Design the seal between a flat tank and its removable cover. The tank holds nitrogen with moist HF at up to 0.35 bar, its supply pressure, at 15 to 60 °C, and the seal is opened after each use.

Datum: centre of the tank's upper face.

- The cover is a flat 292 x 39 mm plate. Metal posts stop it 2.5 mm above the face.
- The posts are 16 mm in diameter, at x = ±37.5 and ±112.5, y = 0. A 9 mm screw hole in the cover lies over each.
- Three rinsing openings, 46 x 24 mm, are centred at x = -75, 0 and 75 and must stay uncovered.
- Gloved hands close four screws with at most 2 N m, about 1.1 kN each.
- It must stay in place while the cover is laid on.

Hand force is the limit, so the rubber covers only what must be sealed. Even with the openings cut out, a full sheet would bear on about 7,300 mm². This frame bears on about 3,050 mm², and at roughly 0.9 MPa it needs 680 N a screw. Gas at 0.35 bar under the whole cover would add 100 N, and the 780 N is still within the 1.1 kN.

It is solid FKM, 3 mm thick, without silica filler, because HF attacks silica. The posts stop the cover at 2.5 mm, a squeeze of one sixth.

The outer band is 4.5 mm wide, with 3 mm of it under the cover. A 24 mm eye surrounds each post and seals the screw hole from the tank. The eye's 16.5 mm bore fits over the 16 mm post and locates the gasket. Ties 4 mm wide join the eyes to the band, so it is handled as one piece.

A steel-rule die cuts it. A laser would burn the rubber and release HF. The inside corners are rounded to 1 mm.

CAD program (CadQuery, mm):

```python
"""Gasket."""

import cadquery as cq

COVER_L = 292
COVER_W = 39
COVER_R = 0.5
GASKET_T, GASKET_LIP = 3, 1.5  # solid FKM, 60 Shore A, no silica filler; drawn at its free thickness
LAND, TIE_W, EYE_D, EYE_BORE, CELL_R = 3, 4, 24, 16.5, 1  # a narrow frame with an eye on each boss, for a light clamp
ROD_PITCH = 75
ROD_AT = [((i - 1.5) * ROD_PITCH, 0) for i in range(4)]

window = cq.Workplane("XY").rect(COVER_L - 2 * LAND, COVER_W - 2 * LAND).extrude(GASKET_T)
ties = cq.Workplane("XY").pushPoints(ROD_AT).rect(TIE_W, COVER_W).extrude(GASKET_T)
eyes = cq.Workplane("XY").pushPoints(ROD_AT).circle(EYE_D / 2).extrude(GASKET_T)
bores = cq.Workplane("XY").pushPoints(ROD_AT).circle(EYE_BORE / 2).extrude(GASKET_T)

gasket = (
    cq.Workplane("XY")
    .rect(COVER_L + 2 * GASKET_LIP, COVER_W + 2 * GASKET_LIP)
    .extrude(GASKET_T)
    .edges("|Z")
    .fillet(COVER_R)
    .cut(window)
    .union(ties)
    .union(eyes)
    .edges("|Z")
    .filter(lambda corner: TIE_W < abs(corner.Center().y) < COVER_W / 2)
    .fillet(CELL_R)
    .cut(bores)
)

result = gasket
```
